Staff switch the robot on, reset it and plug in a charger at a small panel sunk into its right side. This part carries those controls.

It stands on a chassis plate with two M4 threads 160 mm apart, fore and aft. The datum is midway between them, on the plate's top.

The panel's outer face must pass 20.3 mm outboard of the datum at a height of 77.4 mm, and lean inward 3 degrees as it rises, parallel to the robot's side. From that point on the face, in mm aft and up:
- isolator, 36 mm body, at (-42, 0), with two M4 screws 56 mm apart, fore and aft
- a push button and a key switch, both 22 mm with ring nuts, at (20, 19) and (20, -19)
- 22 mm charging socket at (60, 0)

Their leads fill the space behind. In front, a well in the robot's skin ends 0.5 mm short of the face. Its opening there is 168 mm long and 76 mm high about the same point, and the face must close it. A hand may push any of them with 100 N. The next plate is 165 mm above the datum. Indoors; 60 a year.

One bent angle in 3 mm mild steel, laser-cut and zinc plated, gives both panel and foot. The foot is bent 3 degrees past square, so the face leans with the robot's side while the foot lies flat. It points inward and takes the two M4 screws in 4.5 mm holes.

The worst push is on the upper button, 96 mm above the plate: 100 N × 96 mm = 9.6 N m at the bend. Across the 180 mm width that is 36 MPa, and the upright sheet gives by about 0.35 mm there. In 2 mm sheet it would give more than 1 mm, which feels loose.

The isolator has a 37 mm hole. Its screws go into clinch nuts in 5.4 mm holes, so nobody has to hold a nut among the leads. The other three units sit in standard 22.3 mm holes with their own ring nuts. The face ends 44 mm above the controls' middle line, well below the next plate. It laps the well's opening by 6 mm there and at both ends.

The model, in CadQuery:

```python
"""Switch bracket. Stands on the mid plate, parallel to the right flank.

The origin is the point on the outer face that the controls are measured from, not the datum on the plate: x is aft, y up the face, z inward.
"""

import math
import cadquery as cq


def sin(degrees):
    return math.sin(math.radians(degrees))


def cos(degrees):
    return math.cos(math.radians(degrees))


WALL = 3  # thermoformed ABS
STEEL, STEEL_R = 3, 3  # bent steel sheet and its inside radius
PLATE = 6  # chassis plates
CLEAR = {2.5: 2.9, 3: 3.4, 4: 4.5, 5: 5.5, 6: 6.6, 8: 9}  # ISO 273 medium
CLINCH_HOLE = 5.4  # M4 self-clinching nut
SIDES = (1, -1)
FLANK_X, TAPER = 255, 3  # the flanks at the floor, and their lean
BUTTON_HOLE = 22.3
MID_Z = 215  # underside of the mid plate
SWITCH_Y, SWITCH_Z, SWITCH_RECESS = 18, 300, 28  # the switch panel, sunk into the right flank
SWITCH_BRACKET, SWITCH_FOOT = (180, 44, 25), (160, -188)  # its width, upper edge and foot; pitch and x of its screws
MAIN_SWITCH_X = -42
SWITCH_D = 36
SWITCH_PITCH = 56
PANEL_POINTS = {"Reset button": (20, 19), "Brake release": (20, -19), "Charging socket": (60, 0)}
AFT = (0, 1, 0)
MID_TOP = MID_Z + PLATE

INWARD = (cos(TAPER), 0, -sin(TAPER))
FLANK = cq.Plane((-FLANK_X, 0, 0), xDir=AFT, normal=INWARD)
SWITCH = cq.Plane(
    FLANK.toWorldCoords((SWITCH_Y, SWITCH_Z / cos(TAPER), WALL + SWITCH_RECESS)), xDir=AFT, normal=INWARD
)  # z points in

width, top, foot = SWITCH_BRACKET
reach = STEEL + STEEL_R
start = (MID_TOP + reach - SWITCH.origin.z + reach * sin(TAPER)) / cos(TAPER)
bend = 90 + TAPER


def on_bend(radius, angle, length=0):
    """A point of the side profile: angle round the bend, then length along the sheet."""
    return (
        start - radius * sin(angle) - length * cos(angle),
        reach - radius * cos(angle) + length * sin(angle),
    )


# The bent sheet, seen from the side
part = (
    cq.Workplane("YZ")
    .moveTo(top, 0)
    .lineTo(start, 0)
    .threePointArc(on_bend(reach, bend / 2), on_bend(reach, bend))
    .lineTo(*on_bend(reach, bend, foot))
    .lineTo(*on_bend(STEEL_R, bend, foot))
    .lineTo(*on_bend(STEEL_R, bend))
    .threePointArc(on_bend(STEEL_R, bend / 2), (start, STEEL))
    .lineTo(top, STEEL)
    .close()
    .extrude(width / 2, both=True)
    .edges("|Z and >Y")
    .fillet(6)
)

# Controls
part = (
    part.copyWorkplane(cq.Workplane("XY"))
    .pushPoints([(MAIN_SWITCH_X, 0)])
    .circle((SWITCH_D + 1) / 2)
    .cutBlind(STEEL)
    .pushPoints([(MAIN_SWITCH_X + i * SWITCH_PITCH / 2, 0) for i in SIDES])
    .circle(CLINCH_HOLE / 2)
    .cutBlind(STEEL)
    .pushPoints(list(PANEL_POINTS.values()))
    .circle(BUTTON_HOLE / 2)
    .cutBlind(STEEL)
)

# Screws into the mid plate
pitch, screw_x = SWITCH_FOOT
foot_top = SWITCH.toLocalCoords(cq.Vector(screw_x, SWITCH_Y, MID_TOP + STEEL))
foot_plane = cq.Plane(foot_top, xDir=(1, 0, 0), normal=(0, cos(TAPER), -sin(TAPER)))
part = (
    part.copyWorkplane(cq.Workplane(foot_plane))
    .pushPoints([(i * pitch / 2, 0) for i in SIDES])
    .hole(CLEAR[4], STEEL + 1)
)

result = part
```
